This is the fixed member of a telescoping server rail; sizes run from the front post's rear face (x), the member's back (y, inboard) and mid-height (z). A middle member rolls 260 mm forward on 2.5 mm balls centred at y 7.49, z ±16.92; its web lies at y 1.9, or 3.2 within z ±7.7. Home, its end at x 544.8 lands on a rubber buffer that this member holds. Fully out, its 7 mm stop head (y 1.9 to 3.2, z −3) must halt with its front at x 161, and a catch (the pawl) reaching to y 1.9 at z −1.1 to 0.4 needs a face just behind x 152; each may bear 200 N. A leaf latch 14 mm wide, narrowing from x 17.5 to a 9 mm waist between x 18.5 and 24, is fixed behind at x 26.5 and bends inboard forward of x 23.5. A 4.2 mm rivet end stands 0.7 mm into the back at x 387.25. The rear post may stand at x 549, its edge at y 0.25. The server's wall is at y 10. Indoor use; 100,000 a year.

One constant section with two raceways suits roll forming, so the member is pierced and rolled from 1.2 mm S355 coil, then zinc plated. The lips wrap 48° round the balls on their free side, which keeps the middle member from lifting out.

Stop and catch share one feature: a strip of web 8 mm long, sheared at both ends and pressed out to y 1.8 to 3.0. Its rear edge at x 161 meets the stop head over 1.1 mm; its front edge at x 153 faces the catch. It clears the middle member's raised web by 0.2 mm. At 200 N its two sloping legs, 0.85 mm thick and 14 mm² together, see about 15 MPa in shear.

The rear end narrows to a 22 mm tab for the buffer. It slopes up at 15° first, to clear the post's edge, then stands square. It is folded last, because the middle member enters from the rear. A notch at the front gives the latch room to bend, and a 6 mm hole clears the rivet end.

The part in OpenSCAD (millimetres):

```openscad
// Outer member. Its bridge stops the middle member and catches the pawl; its end tab carries the buffer; the front latch bends into its notch.

$fn = 96;
eps = 0.01;

SHEET = 1.2;
LEAF = 0.6;
K_FACTOR = 0.4;

SLIDE_HEIGHT = 38.8;
SLIDE_THICK = 10;
ADJUSTMENT = 281;
LONGEST = ADJUSTMENT + 2;
BALL = 2.5;
WRAP = 30;  // degrees round the ball on either side
LIP_WRAP = 48;  // and toward the free edges
RACE = BALL / 2 + 0.03;
INNER_BEND = 1.3;
WEB_GAP = 0.7;
HOLLOW = 1.3;
SIN = sin(WRAP);
COS = cos(WRAP);
INNER_BALL_Y = SLIDE_THICK - (SHEET + INNER_BEND) * (1 + SIN) - RACE * SIN;
OUTER_BALL_Y = INNER_BALL_Y + (2 * RACE + SHEET) * SIN;
OUTER_BALL_Z = SLIDE_HEIGHT / 2 - SHEET - RACE;
OUTER_LEGS = [
    OUTER_BALL_Z + RACE * COS - 2 * SHEET * (1 - COS) - SHEET,
    [90, SHEET],
    OUTER_BALL_Y - (RACE + 2 * SHEET) * SIN - 2 * SHEET,
    [-WRAP, SHEET],
    [WRAP + LIP_WRAP, RACE]
];
OUTER_FRONT = 18;
OUTER_REAR = 552;
STROKE = 260;  // of the middle member
END_RELIEF = 1.5;
END_TAB = 22;
END_SLOPE = 15;
END_RAMP = 3;
OUTER_END = OUTER_REAR - 2 * SHEET - END_RAMP * cos(END_SLOPE) - END_RELIEF;
OUTER_END_LEGS = [END_RELIEF, [END_SLOPE, SHEET], END_RAMP, [90 - END_SLOPE, SHEET], 4];  // clear of the rear post's edge

PAWL_X = 390;
PAWL_TIP = 22;
STOP_LENGTH = 8;
STOP_Z = -3;
STOP_SPAN = 11;
STOP_HEIGHT = WEB_GAP + HOLLOW - 0.2;
STOP_FRONT = PAWL_X + PAWL_TIP + 1 - STROKE;
OUTER_BRIDGE = [STOP_FRONT, STOP_Z, STOP_LENGTH, STOP_SPAN, STOP_HEIGHT];
TONGUE_TIP = 101.5;
PIVOT_HEAD = 5.5;
LEAF_RIVET = [2, 4, 0.6, 3.4, 0.6, SHEET + LEAF];
SMALL_HOLE = LEAF_RIVET[0] + 0.1;
STUD_X = TONGUE_TIP + LONGEST + PIVOT_HEAD / 2;  // the rivet end in the back
STUD_ROOM = 6;  // and the hole that clears it
WINDOW_HEIGHT = 16.6;
WINDOW_Z = WINDOW_HEIGHT / 2;
LATCH_WAIST = 9;
LATCH_RIVET_X = 26.5;
LATCH_WAIST_FRONT = 18.5;
LATCH_ROOT = 23.5;
NOTCH_Z = LATCH_WAIST / 2 + 0.6;
OUTER_NOTCH = mirrored([
    [OUTER_FRONT - 5, WINDOW_Z + 1],
    [OUTER_FRONT - 1, WINDOW_Z + 1],
    [LATCH_WAIST_FRONT + 1, NOTCH_Z],
    [LATCH_ROOT, NOTCH_Z]
]);
THROUGH = 30;

bent = true;
y = SHEET / 2;

// The length of the legs in the flat.
function developed(legs, t) =
    [for (leg = legs) is_list(leg) ? abs(leg[0]) * PI / 180 * (leg[1] + K_FACTOR * t) : leg]
    * [for (leg = legs) 1];

// The corners of a whole outline, from those above its axis.
function mirrored(half) =
    concat(half, [for (i = [len(half) - 1 : -1 : 0]) [half[i][0], -half[i][1]]]);

function turned(u, v, angle) =
    [u * cos(angle) - v * sin(angle), u * sin(angle) + v * cos(angle)];

// A station is [x, y, way].
function ahead(station, length) =
    let (d = turned(length, 0, station[2]))
    [station[0] + d[0], station[1] + d[1], station[2]];

function around(station, angle, radius) =
    let (
        way = station[2],
        r = angle > 0 ? radius : -radius,
        a = turned(0, r, way),
        b = turned(0, r, way + angle)
    )
    [station[0] + a[0] - b[0], station[1] + a[1] - b[1], way + angle];

function beside(station, side, t) =
    let (d = turned(0, side * t / 2, station[2]))
    [station[0] + d[0], station[1] + d[1]];

// The stations along the middle line of the legs, with those round each bend.
function stations(at, legs, t, i = 0) =
    i == len(legs) ? [at] :
    let (leg = legs[i])
    is_list(leg)
        ? let (
              angle = leg[0],
              radius = leg[1] + t / 2,
              n = ceil(abs(angle) * $fn / 360)
          )
          concat(
              [for (k = [0 : n - 1]) around(at, angle * k / n, radius)],
              stations(around(at, angle, radius), legs, t, i + 1)
          )
        : concat([at], stations(ahead(at, leg), legs, t, i + 1));

// The section of a bent sheet, along its middle line.
module strip(start, heading, legs, t) {
    line = stations([start[0], start[1], heading], legs, t);
    polygon(concat(
        [for (station = line) beside(station, 1, t)],
        [for (i = [len(line) - 1 : -1 : 0]) beside(line[i], -1, t)]
    ));
}

// A length of a symmetric section; the legs run outward from the middle of its web.
module profile(front, rear, y, legs, t) {
    translate([rear, 0, 0])
        rotate([0, -90, 0])
            linear_extrude(rear - front)
                union() {
                    strip([0, y], 0, legs, t);
                    mirror([1, 0]) strip([0, y], 0, legs, t);
                }
}

// A strip that is bent in plan.
module band(start, heading, legs, t, width) {
    linear_extrude(width, center = true)
        strip(start, heading, legs, t);
}

// Cuts a section in x and z through the sheet.
module through() {
    rotate([90, 0, 0])
        linear_extrude(2 * THROUGH, center = true)
            children();
}

module pierce(d, places) {
    difference() {
        children();
        through()
            for (place = places)
                translate(place) circle(d = d);
    }
}

// A strip of the web, sheared along both ends and pressed out.
module add_bridge(y, bridge) {
    front = bridge[0];
    z = bridge[1];
    length = bridge[2];
    span = bridge[3];
    height = bridge[4];
    ramp = abs(height);
    line = [
        [-span / 2 - eps, 0],
        [-span / 2, 0],
        [ramp - span / 2, height],
        [span / 2 - ramp, height],
        [span / 2, 0],
        [span / 2 + eps, 0]
    ];
    section = concat(
        [for (p = line) [z + p[0], y + p[1] + SHEET / 2]],
        [for (i = [len(line) - 1 : -1 : 0]) [z + line[i][0], y + line[i][1] - SHEET / 2]]
    );

    difference() {
        children();
        through()
            translate([front + length / 2, z])
                square([length, span], center = true);
    }
    translate([front + length, 0, 0])
        rotate([0, -90, 0])
            linear_extrude(length)
                polygon(section);
}

module blank() {
    profile(OUTER_FRONT, OUTER_END, y, OUTER_LEGS, SHEET);
    // starts inside the web
    band(
        [OUTER_END - eps, y], 0,
        concat([eps], bent ? OUTER_END_LEGS : [developed(OUTER_END_LEGS, SHEET)]),
        SHEET, END_TAB
    );
}

module notch() {
    through()
        offset(r = 0.6) offset(delta = -0.6)  // corners of the root
            offset(r = -1) offset(delta = 1)  // corners of the waist
                polygon(OUTER_NOTCH);
}

module member() {
    pierce(STUD_ROOM, [[STUD_X, 0]])
        pierce(SMALL_HOLE, [[LATCH_RIVET_X, 0]])
            difference() {
                union() {
                    if (bent)
                        add_bridge(y, OUTER_BRIDGE) blank();
                    else
                        blank();
                }
                notch();
            }
}

member();
```
